This part closes the back of a small robot's body and is where the builder reaches cells, switch and plugs. Positions are from its centre, x across to the robot's left (left as seen from behind) and y down, in mm.

- Body: rim 75.5 × 51.5 outside, 72.5 × 48.5 inside. Four screw posts at (±32.3, ±20.3), tops 19.5 below the rim; screws 2.2 × 6.5, heads 4.2 across.
- A separate door closes a central opening, 49 × 46, over the cells.
- Rocker switch: snaps into a 13.5 × 8.5 opening, long side upright, centred at x −31.
- Nine servo plugs, 7.6 × 2.5, stacked at 2.54 pitch about (31.2, 4), and one serial plug at (31.2, −12.5). Each has a fin 1.1 × 0.7 on one short side, the one toward −x, flush with the plug's lower face, and must not go in reversed.
- Two bundles of leads are anchored 6.25 beyond the body's rim: above at x 21, below at x 26.

Dry indoor use, 1,000 a year.

Keyed slots, screw wells and lugs in one flat piece suit injection moulding in ABS, with a 1.5 mm plate and a mould that needs no slide.

The screws are short and the posts sit deep, so four wells reach down 19.5 mm to them. Each well is 4.6 mm across inside for the 4.2 mm head, with a 1 mm wall. Their outsides stand about 0.5 mm from the body's inner walls, and so guide the cover into place.

The servo plugs share one long slot with 0.2 mm of play all round. Nine small notches along one edge admit the fins, so a reversed plug won't enter. The serial plug has its own notched slot.

At top and bottom a lug reaches almost 8 mm past the body. A 3.5 × 3 mm slot leaves a 3 mm bar, centred 6.25 mm out, for a cable tie. The leads then pull on the cover and not on their plugs.

The model, in CadQuery:

```python
"""Back cover."""

import math
import cadquery as cq

LEAD_IN = 0.3
PIN_PITCH = 2.54
TORSO_W = 75
TORSO_H = 51
TORSO_D = 30
WALL = 1.5
TORSO_CORNER = 2
DRAFT = 0.5
SMALL_R = 0.4
RIM = TORSO_D - WALL
RIM_GROWTH = 2 * RIM * math.tan(math.radians(DRAFT))
CLEAR_D = 2.6
POST_PITCH = (64.6, 40.6)
POST_TOP = 9
WELL_D = 4.6  # the cover's screw wells
WELL_WALL = 1
HATCH = (49, 46)  # the opening over the cells
HATCH_R = 1.5
PLUG_PLAY = 0.2  # in the cover's keyed slots
TIES = {-1: 21, 1: 26}  # the leads' tie above (-1) and below (1): its place along x
TIE_OUT = 6.5  # from half of TORSO_H, 0.25 inside the rim's edge, to the middle of the tie's loop
LUG_SLOT = (3.5, 3)
LUG_BAR = 3
BOARD_X = 12.7
CHANNELS = 9
HEADER_AT = (18.5, 4)
PLUG = (7.6, 2.5, 14)  # three-way servo plug, Futaba J, 2.54 pitch
PLUG_KEY = (1.1, 0.7)  # its fin, beside the pulse wire
PLUG_KEY_AT = (-PLUG[0] / 2, (PLUG[1] - PLUG_KEY[1]) / 2)
SERIAL_AT = (18.5, -12.5)
SWITCH_X = -31
SWITCH_CUT = (13.5, 8.5)


def screw_wells():
    """The room for the cover's screws, from its outside down to the posts."""
    floor = POST_TOP + WALL - RIM
    wells = (
        cq.Workplane(origin=(0, 0, floor))
        .rarray(*POST_PITCH, 2, 2)
        .circle(WELL_D / 2)
        .extrude(WALL - floor, taper=-DRAFT)
        .edges("<Z")
        .fillet(SMALL_R / 2)
    )
    holes = cq.Workplane(origin=(0, 0, floor)).rarray(*POST_PITCH, 2, 2).circle(CLEAR_D / 2).extrude(-WALL)
    return wells.union(holes)


def rounded_plate(width, height, radius):
    """A rectangle with round corners, as thick as the wall."""
    return cq.Workplane().rect(width, height).extrude(WALL).edges("|Z").fillet(radius)


cover = rounded_plate(TORSO_W + RIM_GROWTH, TORSO_H + RIM_GROWTH, TORSO_CORNER + RIM_GROWTH / 2)
for wall, x in TIES.items():  # a lug for each tie
    lug = rounded_plate(LUG_SLOT[0] + 2 * WALL, 2 * TIE_OUT + LUG_BAR, WALL)
    cover = cover.union(lug.translate((x, wall * TORSO_H / 2, 0)))
cover = (
    cover.edges("|Z")
    .filter(
        lambda e: math.isclose(abs(e.Center().y), (TORSO_H + RIM_GROWTH) / 2, abs_tol=1e-5)
        and 0 < e.Center().x < POST_PITCH[0] / 2
    )
    .fillet(WALL)
)
cover = cover.faces(">Z").edges().chamfer(WALL / 5)

# the wells' outsides pilot the cover in the shell's corners
posts = (
    cq.Workplane(origin=(0, 0, POST_TOP - RIM))
    .rarray(*POST_PITCH, 2, 2)
    .circle(WELL_D / 2 + WELL_WALL)
    .extrude(RIM - POST_TOP, taper=-DRAFT)
)
cover = cover.union(posts).edges("<Z").chamfer(LEAD_IN)
cover = cover.edges().filter(lambda e: e.IsClosed() and abs(e.Center().z) < 1e-5).fillet(SMALL_R)
cover = cover.cut(screw_wells())

cover = cover.cut(rounded_plate(*HATCH, HATCH_R))
cover = cover.cut(rounded_plate(SWITCH_CUT[1], SWITCH_CUT[0], SMALL_R).translate((SWITCH_X, 0, 0)))
for wall, x in TIES.items():
    y = wall * (TORSO_H / 2 + TIE_OUT - (LUG_BAR + LUG_SLOT[1]) / 2)
    cover = cover.cut(rounded_plate(*LUG_SLOT, SMALL_R).translate((x, y, 0)))
for (x, y), rows in ((HEADER_AT, CHANNELS), (SERIAL_AT, 1)):  # a plug passes only with its fin in a notch
    slot = rounded_plate(PLUG[0] + 2 * PLUG_PLAY, (rows - 1) * PIN_PITCH + PLUG[1] + 2 * PLUG_PLAY, SMALL_R)
    notches = (
        cq.Workplane(origin=(PLUG_KEY_AT[0], PLUG_KEY_AT[1], 0))
        .rarray(PIN_PITCH, PIN_PITCH, 1, rows)
        .rect(2 * (PLUG_KEY[0] + PLUG_PLAY), PLUG_KEY[1] + 2 * PLUG_PLAY)
        .extrude(WALL)
        .edges("|Z")
        .fillet(SMALL_R)
    )
    cover = cover.cut(slot.union(notches).translate((BOARD_X + x, y, 0)))

result = cover
```
